A robot dips sorptive probes into samples and then sets them in an oven. This is a probe's upper half: the robot grips it, and a latch holds it down. Heights are from the seat on which the probe rests.

- The seat is the edge of a 6.6 mm bore. The lower half, which carries the sorbent, screws in from below with an M3 thread 6 mm long.
- A 2 mm latch plate slides in at 2.6 to 4.6 mm. Its entry hole is 10 mm and its slot 6 mm wide. It holds the probe against 2 bar on a 6.4 mm shank, about 6 N.
- The gripper has an 8.1 mm bore, 13 mm deep, with four sprung 3 mm balls 8 mm above its mouth. Its mouth can come no lower than 71 mm.
- The probe also passes 9 mm holes.
- No gas may leak through it.
- 1,800 a year.

Every feature is round, so the stem is turned from 303 stainless bar. It is slender, and is therefore cut in short lengths close to the collet while the bar is fed out.

At the foot, two 8 mm shoulders enclose a groove 5.4 mm across, from 2 to 5.5 mm. The latch enters with 0.6 mm below and 0.9 mm above. The shoulders pass its 10 mm hole but not its 6 mm slot. The lower shoulder also rests on the seat.

The shaft is 5 mm thick, with a 10 mm length of 4.6 mm. The head has a 5 mm groove centred 80.25 mm up, with 45° flanks, so the balls snap in and out under a plain push or pull. That puts the gripper's mouth at about 72 mm, just above its limit. The stem is 84.5 mm tall, so 12.3 mm enter the gripper.

The M3 thread is 8 mm deep, and the metal above it is solid, so gas has no way through.

The model, in build123d:

```python
"""Probe stem. z = 0 is the underside of the collar."""

import math
from build123d import *

CUT = Mode.SUBTRACT
WAY = {sign + axis: tuple(int(sign + "1") * (axis == k) for k in "xyz") for sign in "+-" for axis in "xyz"}


def place(x=0, y=0, z=0, up="+z", along=None):
    """A place whose z points up and whose x points along."""
    return Location(Plane((x, y, z), x_dir=WAY[along or ("+y" if up[1] == "x" else "+x")], z_dir=WAY[up]))


def outline(corners):
    """A sketch through corners (u, v) or (u, v, radius)."""
    points, turns = [Vector(c[0], c[1]) for c in corners], []
    for k, (p, c) in enumerate(zip(points, corners)):
        back, on = (points[k - 1] - p).normalized(), (points[(k + 1) % len(points)] - p).normalized()
        r, half = (*c, 0)[2], math.radians(back.get_angle(on) / 2)
        turns.append((p + back * (r / math.tan(half)), p + (back + on).normalized() * (r / math.sin(half) - r), p + on * (r / math.tan(half))) if r else (p,))
    with BuildSketch() as sketch:
        with BuildLine():
            add([Edge.make_three_point_arc(*t) for t in turns if len(t) > 1] + [Edge.make_line(s[-1], t[0]) for s, t in zip(turns, turns[1:] + turns[:1]) if (s[-1] - t[0]).length > 1e-5])
        make_face()
    return sketch.sketch


def spun(profile):
    """The solid that a profile (radius, z) sweeps about z."""
    with BuildPart() as part:
        revolve(Plane.XZ * outline(profile), Axis.Z)
    return part.part


def lathe(profile, mode=Mode.ADD):
    revolve(Plane.XZ * outline(profile), Axis.Z, mode=mode)


PITCH = {2.9: 1, 3: 0.5, 3.5: 1.3, 4: 0.7, 5: 0.8, 6: 1}


def tapped(d, depth):
    """A tapped hole down from z = 0, with its run-out and the drill's point."""
    core, run = (d - PITCH[d]) / 2, 2 * PITCH[d]
    return spun([(0, 0), (d / 2, 0), (d / 2, -depth), (core, -depth), (core, -depth - run), (0, -depth - run - 0.6 * core)])


def sink(hole, *at):
    """Cuts a hole at each place."""
    add([p * hole for p in at], mode=CUT)


COLLAR = [(4, 0), (4, 2), (2.7, 2), (2.7, 5.5), (4, 5.5), (4, 7.5)]  # the two shoulders that the oven latch slides between


def knob(top):
    """The grooved head that the probe chuck takes."""
    return [(2.5, top - 9), (4, top - 7.5), (4, top - 6.5), (2.5, top - 5), (2.5, top - 3.5), (4, top - 2), (4, top - 0.8), (3.2, top)]


with BuildPart() as part:
    lathe([(0, 0), *COLLAR, (2.5, 7.5), (2.5, 49), (2.3, 49), (2.3, 59), (2.5, 59), *knob(84.5), (0, 84.5)])
    sink(tapped(3, 8), place(up="-z"))  # solid above its thread

result = part.part
```
